When a slit valve shuts, its stem rocks on this pin to press the gate against the wall. The gate takes 6.6 kN at 190 mm above the pin, and a cam balances it 130 mm below, so the pin carries 6.6 + 9.6 = 16.2 kN. Half goes to a track roller at each end.

Along the pin, from its middle:
- the stem's hub, to 29 mm, with a 12 mm hole
- an aluminium body round the hub, to 39.85 mm, also with a 12 mm hole
- a roller with a 12 mm bore, 15 mm wide, to 54.85 mm; it must not creep outward
- free room to 60 mm, where the side frame begins.

The pin is put in from the side once stem and body are together, and must come out again. It works in greased air, sees a 150 °C bake and has to last a million cycles. We build 400 valves a year with one each.

Bending decides this part. If the aluminium body gives no support, each roller's 8.1 kN acts 18.4 mm outside the hub. In a pin of 11.98 mm throughout, that makes 8,100 x 18.4 / 169 mm³ = 880 MPa.

Such a pin would miss its million cycles. Each shutting swings the stress from 0 to 880 MPa, which is 440 ± 440, and 42CrMo4 tempered to 1,100 MPa bears only about 550 x (1 - 440 / 1,100) = ± 330 MPa, even when smooth. The pin is therefore 15.98 mm thick over its middle 76 mm, with ground 1.5 mm fillets down to the 11.98 mm ends. The designers of the stem and the body are asked to open their 12 mm holes to 16 mm for it; the rollers stay as they are.

The stress at the hub is then 8,100 x 18.4 / 401 mm³ = 370 MPa, or ± 185, and any support from the body lowers it. The fillets are the worst place: they end 7.9 mm from the roller's middle, where 8,100 x 7.9 / 169 mm³ = 380 MPa, and the step raises this about 1.6 times to 610 MPa, or ± 305. With that mean stress the steel bears 550 x (1 - 305 / 1,100) = ± 400 MPa. That takes 42CrMo4 hardened, tempered to 1,100 MPa and ground; in the soft state, at 800 MPa at most, it would bear only 400 x (1 - 305 / 800) = ± 250 MPa.

With 0.02 mm of play in the 16 mm holes it slides in from the side without a press and still holds the stem with hardly any slack. Chamfers of 0.3 mm on the thick middle help it in, and chamfers of 0.5 mm at the ends help the rollers on.

At 115.7 mm long it ends 3 mm beyond each roller and 2 mm short of the frames. A groove of 11.5 mm diameter and 1.1 width at each roller's outer face takes a standard 12 x 1 circlip. The grooves lie outside the loaded length, so they do not weaken the pin where it bends.

The part in CadQuery (millimetres):

```python
"""Pivot pin."""

import cadquery as cq

AXLE_D = 12
AXLE_PLAY = 0.02
MIDDLE_D, MIDDLE_L, MIDDLE_LEAD_IN = 16, 76, 0.3  # thicker in the stem and the body, against fatigue at the hub's edge
FILLET_R = 1.5  # ground; it ends just short of the roller
ROLLER_W = 15
CLIP_D, CLIP_SLOT, AXLE_END = 11.5, 1.1, 3  # DIN 471, 12 x 1
GUIDE_X = 40
SLIDE_W = 2 * GUIDE_X - 0.3


def make_ring(outer, inner, height, z):
    return (
        cq.Workplane("XY", origin=(0, 0, z))
        .circle(outer / 2)
        .circle(inner / 2)
        .extrude(height / 2, both=True)
    )


between = SLIDE_W

end = between / 2 + ROLLER_W + AXLE_END
middle = (
    cq.Workplane("XY", origin=(0, 0, -MIDDLE_L / 2))
    .circle((MIDDLE_D - AXLE_PLAY) / 2)
    .extrude(MIDDLE_L)
    .faces("<Z or >Z")
    .edges()
    .chamfer(MIDDLE_LEAD_IN)
)
axle = (
    cq.Workplane("XY", origin=(0, 0, -end))
    .circle((AXLE_D - AXLE_PLAY) / 2)
    .extrude(2 * end)
    .union(middle)
    .faces("|Z exc (<Z or >Z)")  # the two shoulders
    .edges(cq.selectors.RadiusNthSelector(0))
    .fillet(FILLET_R)
    .faces("<Z or >Z")
    .edges()
    .chamfer(0.5)
)
for s in (-1, 1):
    axle = axle.cut(make_ring(AXLE_D, CLIP_D, CLIP_SLOT, s * (end - AXLE_END + CLIP_SLOT / 2)))

result = axle
```
